- Carries two satellite aerials on the nose of a spraying drone. From the line between them the machine reads its heading, so they must not sway.
- Datum: midway between two M4 screws in the front cross beam, which stand 56 mm to the left and right. The bar rests on 16 mm spacers, 10 mm across, over these screws.
- Aerials: 22.3 mm ahead of the datum, 146 mm to the left and right. Each weighs 28 g, is 24 mm across and 76 mm tall, and has an M6 stud 8.5 mm long that also takes a 3 mm lock nut from below.
- Vibration: the propeller blades pass 83 times a second in hover.
- Under a cover, but damp and dusty.
- 1,200 a year.

Each aerial hangs about 90 mm outside its screw, so stiffness decides the thickness. A 26 x 4 mm arm in aluminium gives 39 N/mm at that length, and with the 76 mm tall aerial on it swings at roughly 140 Hz in bending, well above the blades' 83 Hz. At 2 mm it would drop to about 50 Hz, and the rotors would pass through it while speeding up.

Four millimetres also leaves enough thread for the M6 studs, which screw into the bar and are locked from below: 4 mm of bar and 3 mm of nut use 7 of the stud's 8.5 mm.

The aerials stand 22 mm ahead of the screws, so the middle of the bar widens backwards to 43 mm to reach them, and tapers to the arms with 10 mm corner radii. The whole is 318 mm long and flat. It is laser-cut from 6061-T6 sheet, tapped in a jig and anodised.

The part in build123d (millimetres):

```python
"""Aerial bar. The origin is midway between the aerials, on the bar's underside, 22.3 mm ahead of the brief's datum; the nose points to -x, z is up."""

from build123d import *

Z = Vector(0, 0, 1)
CUT = Mode.SUBTRACT


def point(place, x=0, y=0, z=0):
    return (place * Pos(x, y, z)).position


def way(place, direction):
    return point(place, *direction) - place.position


def grid(xs, ys, z=0):
    return [Pos(x, y, z) for x in xs for y in ys]


def both(size):
    return (-size, size)


PITCH = {2.5: 0.45, 3: 0.5, 4: 0.7, 5: 0.8, 6: 1, 8: 1.25, 10: 1.5}
RAIL_SLOPE = 11.5
RAIL_HALF = 239
LEAN = 6.5
MITRE = RAIL_SLOPE + LEAN
PIN_Y = 211
CORNER_X = 16
CORNER_DROP = 5
MID = Location((16, 0, 482), (0, RAIL_SLOPE, 0))
FRONT, REAR = (MID * Rot(0, turn, 0) * Pos(-RAIL_HALF, 0, 0) * Rot(0, -MITRE, 0) * Pos(-CORNER_X, -PIN_Y, CORNER_DROP) for turn in (0, 180))
BEAMS = [Pos(c.position.X, 0, c.position.Z) for c in (FRONT, REAR)]
CONE = (-257, 146)
BAR_T = 4
BAR_SCREWS = grid([BEAMS[0].position.X - CONE[0]], both(56), BAR_T)


def xy(z=0):
    return Plane.XY.offset(z)


def outline(corners, r=0):
    """A polygon; a third number at a corner is its radius."""
    flat = [tuple(c[:2]) for c in corners]
    if sum(a[0] * b[1] - a[1] * b[0] for a, b in zip(flat, flat[1:] + flat[:1])) < 0:
        flat.reverse()
    with BuildSketch() as s:
        Polygon(*flat, align=None)
        for c in corners:
            if radius := c[2] if len(c) > 2 else r:
                fillet(s.vertices().sort_by_distance((c[0], c[1], 0))[0], radius)
    return s.sketch


def whole(half):
    """An outline from its half on the +y side."""
    return [*half, *((c[0], -c[1], *c[2:]) for c in reversed(half))]


def along_z(sketch, z0, z1, mode=Mode.ADD, taper=0):
    return pulled(xy(z0), sketch, z1 - z0, mode, taper)


def pulled(plane, sketch, amount, mode=Mode.ADD, taper=0):
    """Extrudes a sketch from a plane; with taper it narrows on its way."""
    faces = [f if amount > 0 else -f for f in (plane * sketch).faces()]
    return extrude(faces, abs(amount), taper=taper, mode=mode)


def turned(profile, place=Pos(), mode=Mode.ADD):
    """Revolves (radius, z) corners about the z axis of a place."""
    return revolve(place * (Plane.XZ * outline(profile)), Axis(place.position, way(place, Z)), mode=mode)


def hole(place, d, depth, kind="drill", blind=False, lead=0):
    """A hole down the -z of a place: drilled, reamed or tapped; lead is the chamfer at its mouth."""
    return dict(place=place, d=d, depth=depth, kind=kind, blind=blind, lead=lead)


def drill(holes):
    with BuildPart(mode=CUT) as tools:
        for h in holes:
            r, deep = h["d"] / 2, h["depth"]
            profile = [(0, 0), *([(r + h["lead"], 0)] if h["lead"] else []), (r, -h["lead"]), (r, -deep)]
            if h["blind"] and h["kind"] == "tap":
                r -= PITCH[h["d"]] / 2
                profile += [(r, -deep), (r, -(deep := deep + 3 * PITCH[h["d"]]))]
            turned([*profile, (0, -deep - 0.6 * r * h["blind"])], h["place"])
    add(tools.part, mode=CUT)


def bar_outline():
    reach = BAR_SCREWS[0].position.X + 8
    return outline(whole([(-13, CONE[1] + 13, 10), (13, CONE[1] + 13, 10), (13, 85, 10), (reach, 68, 10)]))


def bar_holes():
    return [hole(Pos(0, y, BAR_T), 6, BAR_T, "tap") for y in both(CONE[1])]


with BuildPart() as p:
    along_z(bar_outline(), 0, BAR_T)
    drill([*bar_holes(), *(hole(s, 4.5, BAR_T) for s in BAR_SCREWS)])

result = p.part
```
